Two dummy lamps sit side by side at each rear corner of a toy van; make each pair one piece. Depth is measured forward, into the van, from the front of the lamp bezels.

Each bezel has a plain 8.5 mm bore right through, and the two bores are 12 mm apart. The body wall's inner face lies just under 7 mm in. The piece goes in from inside the van. When the body is then lowered on the base, two upright fins come to stand 9.5 mm in, 4 mm to each side of the pair's middle.

A thumb may press the lamps inward with 90 N, and a child must not get them out. They must also stay put while the body is handled before it meets the base. We need 120,000 pieces a year, two for each van.

Two lenses on a common bridge cannot be pulled out through the bores, since the bridge stays behind the wall. The bridge is 2.4 mm thick, and its back lies 9.3 mm in, 0.2 mm short of the fins, which take the thumb's push.

The lenses are 8.6 mm across, 0.1 mm over the bore, so the pair holds by itself until the base closes behind it. Their domed ends lead them in and stand only 1.5 mm proud, too little to grip.

PP suits the light press fit, and its colour is moulded in. Each lens is cored from behind to 5 mm, which leaves a 1.8 mm wall and avoids sink marks on the dome. The mould parts through both lenses along their length, so their shanks need no draft and press evenly. A slide forms the two cores.

The part in FreeCAD (millimetres):

```python
"""Tail lamp. Two hollow lenses on a bridge, pointing along -y from y = 0, the bridge's back; their domes lead them into the bezels, whose front is at y = -9.3."""

import math

import FreeCAD as App
import Part
from FreeCAD import Vector

DRAFT = 2
LAMP_PITCH = 12
LAMP_D = 8.5
LAMP_L, LENS_BORE, BRIDGE_T, LAMP_TIGHT = 6.9, 5, 2.4, 0.1  # the lenses are pressed into their bezels from inside
LENSES = (-LAMP_PITCH / 2, LAMP_PITCH / 2)

bore_l = LAMP_L + BRIDGE_T - 0.5
bore_end = LENS_BORE / 2 - bore_l * math.tan(math.radians(DRAFT))
lens_bores = [
    Part.makeCone(LENS_BORE / 2, bore_end, bore_l, Vector(x, 0, 0), Vector(0, -1, 0))
    for x in LENSES
]

r, length = (LAMP_D + LAMP_TIGHT) / 2, LAMP_L + BRIDGE_T
profile = Part.makePolygon([
    Vector(0, 0, 0),
    Vector(r, 0, 0),
    Vector(r, -length - 0.3, 0),
    Vector(r / 2, -length - 1.3, 0),
    Vector(0, -length - 1.5, 0),
    Vector(0, 0, 0),
])
lens = Part.Face(profile).revolve(Vector(0, 0, 0), Vector(0, 1, 0), 360)
dome_edges = [
    e for e in lens.Edges
    if not e.Degenerated and isinstance(e.Curve, Part.Circle) and e.Curve.Center.y < -length
]
lens = lens.makeFillet(1.2, dome_edges)

lamp = Part.makeBox(LAMP_PITCH, BRIDGE_T, 6, Vector(-LAMP_PITCH / 2, -BRIDGE_T, -3))
for x in LENSES:
    lamp = lamp.fuse(lens.translated(Vector(x, 0, 0)))

result = lamp.cut(lens_bores).removeSplitter()
Part.show(result)
```
